A 1.5 t rail cart is craned onto its track and lashed down for transport. It needs four attachment points, two on each long side.
- Each sits on the flat outer face of a side girder, 130 mm high. Inside the girder an 8 mm rib stands square to that face at the same place. The 6 mm deck lies on top of the girder and juts out 10 over that face.
- It takes a bow shackle with a 16 mm pin and a jaw about 20 wide. The shackle's eye has a radius of 17 and must clear the girder.
- Count on only two of the four carrying the cart: 7.5 kN each, upward.
- It may stand out 60 at most.
- No sharp outer corners, since people walk past.
- 80 a year, used indoors.

Standing the plate square to the girder, in line with the rib inside, sends the pull into the rib and not into a bare web. It is laser-cut from 12 mm S235, which enters the 20 mm jaw freely, then welded on and painted with the frame.

The lug is 130 mm tall, so its weld runs the full height of the girder. The hole is 22 mm out, 5 more than the shackle's eye needs. 7.5 kN there makes 165 N m, and on a root of 12 x 130 that is only 5 MPa.

The middle of the hole lies 22 - 10 = 12 mm outside the deck's edge and 65 + 6 = 71 below its top. The shackle's bow, about 13 thick, ends level with the deck, so only 12 - 13 / 2 = 5.5 mm is left there for the sling. Even a plumb sling can therefore bear on that edge, which can cut it, and one that leans inward is worse. Lift from a frame with a hanging point for each lug, in line with it along the cart but 200 mm further out, on slings 1 m high. They then lean outward by 11 degrees, which brings them 65 x 0.2 = 13 mm further from the edge and leaves 18. The outward pull of 7.5 x 0.2 = 1.5 kN lies in the plane of the plate and adds only 1 MPa at its root. Don't draw four legs together on one hook, nor hang them from a single beam across the cart: they would lean along it and pull the plates sideways.

A 20 mm hole lets the 16 mm pin in easily. The pin presses on the plate with 7,500 / (16 x 12) = 39 MPa. With 50 mm of reach, 18 mm of steel remains outside the hole. The two outer corners are rounded to 10 mm.

The model, in build123d:

```python
"""Lug."""

from functools import cache
from build123d import *

BEAM_H = 130
LUG_OUT = 50
LUG_T = 12
LUG_HOLE = 20
LUG_HOLE_OUT = 22
LUG_R = 10
CUT = Mode.SUBTRACT


@cache
def make_lug():
    with BuildPart() as lug:
        with BuildSketch() as outline:
            Rectangle(LUG_OUT, BEAM_H, align=(Align.MIN, Align.CENTER))
            fillet(outline.vertices().group_by(Axis.X)[-1], LUG_R)
            with Locations((LUG_HOLE_OUT, 0)):
                Circle(LUG_HOLE / 2, mode=CUT)
        extrude(amount=LUG_T)
    return lug.part


result = make_lug()
```
